This part is the moving contact of a thermal disconnector: solder holds it for years, and when the solder melts at 138 °C a spring swings it up by 28°. All positions count from its pivot, a plastic hub 4.8 mm thick. The solder pad, 5 mm across, lies 24 mm in front. The spring hooks on 9 mm in front and 1.5 mm up, and pulls upwards with 7 N. A plastic lever, 1.4 mm thick, lies flat against the part's left side, seen from the front, and drives with it through a 1.8 mm peg, 14 mm in front and 1 mm down; the soldered face must come level with the lever's far side. A braid of 3 mm² is welded on 9 mm down, from 9 to 13 mm in front, and leads to the rear. Surges reach 20 kA. The yearly number is 150,000.

It must conduct like copper, yet keep its shape under a constant pull in a warm cartridge. CuCr1Zr conducts about four fifths as well as pure copper and holds its shape far better. I stamp it from 0.8 mm strip on a progressive die and tin it for the solder.

The plate lies on the lever, and its foot is joggled to the left by 1.4 mm, the lever's thickness, to reach the pad. The foot is 5 mm wide, as the pad is. It lies flat, so the spring loads the solder in shear: 7 x 9 / 24 = 2.6 N over 19.6 mm² is 0.13 MPa.

Three holes are punched at one station to keep their distances: 5 mm for the hub, 2 mm for the peg and 1.2 mm for the spring's hook, in a rounded ear. A tab 5 mm wide reaches 11 mm below the pivot as the braid's weld land. Beside the peg hole 4 x 0.8 = 3.2 mm² remains, still more than the braid.

The model, in CadQuery:

```python
"""Disconnect arm."""

import math

import cadquery as cq

PLAY = 0.15
COPPER_T = 0.8
COPPER_R = 1
WEB = 1.2
HUB_D = 4.8
PAD_R, PAD_D, PAD_H, SOLDER_T = 24, 5, 1.1, 0.3
PAD_X = PAD_H - WEB / 2
PEG_AT = (-14, -1)
PEG_D = 1.8
LEVER_X = PAD_X + SOLDER_T
LEVER_T = 1.4
JOGGLE_Y = -18.5
ARM_X, ARM_LOW, EYE_D, EAR_D, EAR_Y, EAR_Z, HOOK_HOLE = LEVER_X + LEVER_T, -3.5, 8, 3.6, -9, 1.5, 1.2
ARM_PATH = [(ARM_X + COPPER_T / 2, JOGGLE_Y + 2), (ARM_X + COPPER_T / 2, JOGGLE_Y),
            (PAD_X + SOLDER_T + COPPER_T / 2, JOGGLE_Y - 2), (PAD_X + SOLDER_T + COPPER_T / 2, -PAD_R - PAD_D / 2)]
WELD_Y, WELD_Z, WELD_L, WELD_W, WELD_R = -9, -9, 5, 4, 1.2  # the land on the arm's tab


def side(x):
    """Workplane (y, z); it extrudes to the right."""
    return cq.Workplane("YZ", origin=(x, 0, 0))


def joggled(path, t, r, width):
    """Strip of thickness t along a joggled centre line, with inside radius r."""
    (x0, y0), (x1, y1), (x2, y2), (x3, y3) = path
    h = t / 2
    miter = h * math.tan(math.atan2(x1 - x2, y1 - y2) / 2)
    outer = [(x1 + h, y1 - miter), (x2 - h, y2 + miter)]
    inner = [(x1 - h, y1 + miter), (x2 + h, y2 - miter)]
    strip = (
        cq.Workplane("XY")
        .polyline([(x0 + h, y0), outer[0], inner[1], (x3 + h, y3),
                   (x3 - h, y3), outer[1], inner[0], (x0 - h, y0)])
        .close()
        .extrude(width / 2, both=True)
    )
    for corners, radius in ((outer, r + t), (inner, r)):
        for x, y in corners:
            strip = strip.edges("|Z").edges(cq.selectors.NearestToPointSelector((x, y, 0))).fillet(radius)
    return strip


ARM_HOLES = [((0, 0), HUB_D + 0.2), (PEG_AT, PEG_D + 0.2), ((EAR_Y, EAR_Z), HOOK_HOLE)]


def arm_plate():
    end = ARM_PATH[0][1]
    eye = side(ARM_X).circle(EYE_D / 2).extrude(COPPER_T)
    bar = (
        side(ARM_X)
        .polyline([(0, PAD_D / 2), (end, PAD_D / 2), (end, -PAD_D / 2), (end + 1, ARM_LOW), (0, ARM_LOW)])
        .close()
        .extrude(COPPER_T)
    )
    ear = side(ARM_X).center(EAR_Y, EAR_Z).circle(EAR_D / 2).extrude(COPPER_T)
    # the braid's tab
    tab_h = WELD_W / 2 - WELD_Z
    tab = side(ARM_X).center(WELD_Y - WELD_L / 2, -tab_h / 2).rect(WELD_L, tab_h).extrude(COPPER_T)
    corners = cq.selectors.BoxSelector(
        (ARM_X, WELD_Y - WELD_L - PLAY, -tab_h - PLAY),
        (ARM_X + COPPER_T, WELD_Y + PLAY, ARM_LOW + PLAY),
    )
    return eye.union(bar).union(ear).union(tab).edges("|X").edges(corners).fillet(WELD_R)


result = arm_plate().union(joggled(ARM_PATH, COPPER_T, COPPER_R, PAD_D))
for place, d in ARM_HOLES:
    result = result.cut(side(ARM_X).pushPoints([place]).circle(d / 2).extrude(COPPER_T))
```
